Each eye of a toy robot should glow as a disc, not show the bare 5 mm lamp behind it; this part does that, and 200,000 are needed a year. It sits in a round socket, 10.6 mm across at its floor and slightly wider outward; from that floor, the datum, the lamp's domed tip rises 0.6 mm through a 6.6 mm hole. A tinted visor curves over the eye, 5.5 mm above the floor at the centre but only 3.6 mm at the outer edge, so nobody touches the lens and it carries no load.

The lens must spread the light of a small lamp within 3.6 mm of height at its edge. I make it a shallow cap in polycarbonate, 10.5 mm across, so it drops into the socket with 0.1 mm of play and is cemented there.

Its rim stands on the socket's floor, outside the lamp's hole. The hollow is 1.7 mm deep, which leaves 1.1 mm over the lamp's tip. The face is 1.2 mm thick, close to the rim's thickness, so the cap cools evenly.

Seven small domes on the front, one in the middle and six round it on a 2.5 mm radius, break up the lamp's bright spot. They rise 0.4 mm above the face, to 3.3 mm. They stay near the middle, where the visor is higher, and the outer edge is rounded where it comes closest.

CAD program (FreeCAD, mm):

```python
"""Eye lens."""

import math
import FreeCAD as App
import Part
from FreeCAD import Vector

EYE_D = 10.6


def polar(start, length, angle):
    return start[0] + length * math.cos(math.radians(angle)), start[1] + length * math.sin(math.radians(angle))


def turned(outline):
    """An outline (radius, height) revolved about z; a third number rounds that corner."""
    spots = [Vector(p[0], 0, p[1]) for p in outline]
    bends = []
    for k, p in enumerate(outline):
        spot = spots[k]
        radius = p[2] if len(p) > 2 else 0
        arrives = (spot - spots[k - 1]).normalize()
        leaves = (spots[(k + 1) % len(spots)] - spot).normalize()
        half = arrives.getAngle(leaves) / 2
        run = radius * math.tan(half)
        middle = spot + (leaves - arrives).normalize() * (radius / math.cos(half) - radius)
        bends.append((spot - arrives * run, middle, spot + leaves * run))
    edges = []
    for (start, middle, end), following in zip(bends, bends[1:] + bends[:1]):
        if (end - start).Length > 1e-6:
            edges.append(Part.Arc(start, middle, end).toShape())
        edges.append(Part.LineSegment(end, following[0]).toShape())
    return Part.Face(Part.Wire(edges)).revolve(Vector(0, 0, 0), Vector(0, 0, 1), 360)


def cap(centre, radius, floor):
    """The part of a ball above the height floor."""
    low = math.degrees(math.asin((floor - centre.z) / radius))
    return Part.makeSphere(radius, centre, Vector(0, 0, 1), low, 90, 360)


r = EYE_D / 2 - 0.05
body = turned([(r - 1.2, 0), (r, 0), (r - 0.05, 2.4, 0.8), (r - 1.6, 2.9), (0, 2.9), (0, 1.7), (r - 1.3, 1.7)])
caps = [cap(Vector(*spot, 2), 1.3, 2.5) for spot in [(0, 0), *(polar((0, 0), 2.5, 60 * k) for k in range(6))]]

result = body.fuse(caps).removeSplitter()
Part.show(result)
```
